The die is the form round which a hand bender shapes 22.2 mm soft copper tube.

- Bend: 90 degrees and some overbend for springback, at a centreline radius of 75 to 95 mm.
- It is pushed by a 10 mm square steel bar with 3 kN; the tube's centre lies level with the bar's axis.
- A sprung 2.5 mm ball stands out 0.65 mm from the bar's underside, 7.5 mm from its tip. It must hold the die with either face up, and the die must push on and pull off by hand.
- Room, from the bar's tip: 40 mm ahead, so that the tube can be laid in, and 15 mm behind. Screw heads pass 14.25 mm below the bar's axis.
- The tube's supports swivel on posts 220 mm apart and reach 23 mm from their axes.
- Carried by hand, so light; used on damp sites. 4,000 a year.

I set the bend radius at 85.7 mm, the middle of the range. The groove is 22.4 mm wide, 0.2 mm over the tube, with a half-round floor and lips that stand up past the tube's middle. With the die 148 mm wide, the groove runs through about 118 degrees, so there is room to overbend.

At 27 mm thick the rim leaves 2.3 mm beside the groove and clears the screw heads by 0.75 mm with the bar level. Inside the rim both faces are sunk to 22 mm to save weight.

The blank is forged 6061-T6, with groove and socket milled, then anodised. The socket is 10.2 mm square and 15 mm deep, with relieved corners for the cutter. A cone opening to 17 mm guides the bar in and presses the ball down. One 2.1 mm hole goes through the lower wall and on into the upper one, so the ball finds a seat either way up.

The part in FreeCAD (millimetres):

```python
"""Die. About the centre of its arc."""

import math

import FreeCAD as App
import Part
from FreeCAD import Vector

INCH = 25.4
GROOVE_PLAY = 0.2  # over the tube's outside diameter
BAR = 10
CATCH_AT = 7.5
BEND_R, DIE_GROOVE = 3.375 * INCH, 7 / 8 * INCH + GROOVE_PLAY
DIE_R = 91.5
DIE_T = 27
DIE_W = 148
DIE_BACK = 38.5
RIM_R, FIELD_R, FIELD_T, LIP_R, HORN_R = 78, 73, 22, 1, 2
SOCKET, SOCKET_DEPTH, SOCKET_RELIEF, SOCKET_LEAD = BAR + 0.2, 15, 4, 17
CATCH_HOLE, CATCH_DRILL = 2.1, 17.5  # through the lower wall and into the upper: a seat for the ball with either face up
RELIEF_AT = SOCKET / 2 - SOCKET_RELIEF / 3

X, Z = Vector(1, 0, 0), Vector(0, 0, 1)


def tan(degrees):
    return math.tan(math.radians(degrees))


def round_rims(body, at, radius):
    """Fillet the circular edges of radius `at` about z."""
    rims = [
        e for e in body.Edges
        if isinstance(e.Curve, Part.Circle) and abs(e.Curve.Radius - at) < 0.01
    ]
    return body.makeFillet(radius, rims)


# raised rim and sunk field, with the tube's groove around the outside
upper = Part.makePolygon([
    Vector(10, 0, FIELD_T / 2),
    Vector(FIELD_R, 0, FIELD_T / 2),
    Vector(RIM_R, 0, DIE_T / 2),
    Vector(DIE_R, 0, DIE_T / 2),
    Vector(DIE_R, 0, DIE_GROOVE / 2),
    Vector(BEND_R, 0, DIE_GROOVE / 2),
])
groove = Part.Arc(
    Vector(BEND_R, 0, DIE_GROOVE / 2),
    Vector(BEND_R - DIE_GROOVE / 2, 0, 0),
    Vector(BEND_R, 0, -DIE_GROOVE / 2),
).toShape()
lower = Part.makePolygon([
    Vector(BEND_R, 0, -DIE_GROOVE / 2),
    Vector(DIE_R, 0, -DIE_GROOVE / 2),
    Vector(DIE_R, 0, -DIE_T / 2),
    Vector(RIM_R, 0, -DIE_T / 2),
    Vector(FIELD_R, 0, -FIELD_T / 2),
    Vector(10, 0, -FIELD_T / 2),
    Vector(10, 0, FIELD_T / 2),
])
profile = Part.Face(Part.Wire([upper, groove, lower]))
die = profile.revolve(Vector(0, 0, 0), Z, 360)
die = round_rims(die, DIE_R, LIP_R)
die = round_rims(die, RIM_R, 4)
die = round_rims(die, FIELD_R, 5)

blank = Part.makeBox(DIE_R, DIE_W, 2 * DIE_T, Vector(-DIE_BACK - DIE_R, -DIE_W / 2, -DIE_T))
corners = [e for e in blank.Edges if abs(e.tangentAt(e.FirstParameter).z) > 0.99]
blank = blank.makeFillet(HORN_R, corners)
die = die.common(blank)

socket = Part.makeBox(
    SOCKET_DEPTH, SOCKET, SOCKET,
    Vector(-DIE_BACK - SOCKET_DEPTH, -SOCKET / 2, -SOCKET / 2),
)
reliefs = [
    Part.makeCylinder(SOCKET_RELIEF / 2, SOCKET_DEPTH, Vector(-DIE_BACK, y, z), -X)
    for y in (-RELIEF_AT, RELIEF_AT)
    for z in (-RELIEF_AT, RELIEF_AT)
]
lead = Part.makeCone(SOCKET_LEAD / 2, SOCKET_LEAD / 2 - 4, 4, Vector(-DIE_BACK, 0, 0), -X)
die = die.cut(socket.multiFuse(reliefs + [lead]))

# a blind hole up from the lower field, with the drill's point
catch_foot = Vector(CATCH_AT - DIE_BACK - SOCKET_DEPTH, 0, -FIELD_T / 2)
catch = Part.Face(Part.makePolygon([
    catch_foot,
    catch_foot + Vector(CATCH_HOLE / 2, 0, 0),
    catch_foot + Vector(CATCH_HOLE / 2, 0, CATCH_DRILL),
    catch_foot + Vector(0, 0, CATCH_DRILL + CATCH_HOLE / 2 / tan(59)),
    catch_foot,
])).revolve(catch_foot, Z, 360)
die = die.cut(catch)

result = die.removeSplitter()
Part.show(result)
```
